Two equal side plates, 30 mm apart, form the jib of a little crane that lifts a pot's lid. Zero is the jib's pivot, a 12 mm pin; x runs out along the jib and y up, with the jib lowered.

An actuator pushes on an 8 mm pin at (66, −15) with up to 560 N. The lid hangs at x = 220 from a block between the plates, which fills x 192 to 226 and y 12 to 32. A second block, x 20 to 50 and y 6 to 20, carries a camera with a 40 mm round foot on its top face, centred at x = 22. The jib swings up by 90°. If the lid jams, the tip sees 170 N. It works outdoors, and weight up here counts. Two per robot, 60 a year.

Flat 4 mm plate of 6061-T6 is enough, and a laser cuts any outline at no extra cost, so the shape can follow the load.

The camera's foot is wider than the gap between the plates, so near the pivot the top edge mustn't rise above y = 20. A 19 mm radius round the pivot and a shallow hollow just beyond the camera keep it there. Further out the plate arches up to the tip, with a second hollow underneath.

Above that second hollow the arch is 17.8 mm deep, 71 mm from the lid's line. With 170 N shared by two plates, 85 × 71 / (4 × 17.8² / 6) = 29 MPa, far below the 240 MPa yield.

The 12 and 8 mm pin holes are reamed. Five 5.5 mm holes take the bolts: two through each block and one at (108, −5), where a spacer can tie the plates together.

The model, in CadQuery:

```python
"""Jib plate."""

from math import acos, atan2, cos, degrees, dist, radians, sin
import cadquery as cq

clear = {3: 3.4, 4: 4.5, 5: 5.5, 6: 6.6}
lead_in = 0.4
cheek_t = 4
pivot_d = 12
eye_d = 8
lug_r = 10
davit_reach = 220
jib_pin = (66, -15)
jib_knuckle = (108, -5)
jib_tip = (davit_reach, 26)
seat_z = (6, 20)
seat_bolts = (26, 44)
hanger_span = 22


def polar(radius, angle, centre=(0, 0)):
    return centre[0] + radius * cos(radians(angle)), centre[1] + radius * sin(radians(angle))


def tangents(rounds):
    """The outward direction, in degrees, of the straight from each round (x, y, r) to the next."""
    return [degrees(atan2(b[1] - a[1], b[0] - a[0]) - acos((a[2] - b[2]) / dist(a[:2], b[:2]))) for a, b in zip(rounds, rounds[1:] + rounds[:1])]


def wrap(*rounds):
    """An outline drawn anticlockwise round circles (x, y, r); a negative r is a hollow."""
    ways = tangents(rounds)
    x, y, r = rounds[0]
    outline = cq.Workplane("XY").moveTo(*polar(r, ways[-1], (x, y)))
    for k, (x, y, r) in enumerate(rounds):
        sweep = (ways[k] - ways[k - 1]) % 360 - 360 * (r < 0)
        outline = outline.threePointArc(*(polar(r, ways[k - 1] + sweep * part, (x, y)) for part in (0.5, 1)))
        ahead = rounds[(k + 1) % len(rounds)]
        outline = outline.lineTo(*polar(ahead[2], ways[k], ahead))
    return outline.close()


def cheek(outline, pins, *holes):
    """A link plate with its reamed holes as (point, diameter), chamfered where the pin enters, and its plain ones as (points, diameter)."""
    plate = outline.extrude(cheek_t)
    for points, d in holes:
        plate = plate.faces(">Z").workplane(origin=(0, 0, 0)).pushPoints(points).hole(d)
    for point, d in pins:
        plate = plate.faces("<Z").workplane(origin=(*point, 0)).cskHole(d, d + 2 * lead_in, 90)
    return plate


jib_pins = [((0, 0), pivot_d), (jib_pin, eye_d)]
seat_points = [(x, sum(seat_z) / 2) for x in seat_bolts]
hanger_points = [(davit_reach - hanger_span, jib_tip[1]), jib_tip]

outline = wrap((0, 0, 19), (*jib_pin, lug_r), (*jib_knuckle, 14), (148, 0, -22), (*jib_tip, 8), (144, -20, 60), (66, seat_z[1] + 50, -50))

result = cheek(outline, jib_pins, ([jib_knuckle, *hanger_points, *seat_points], clear[5]))
```
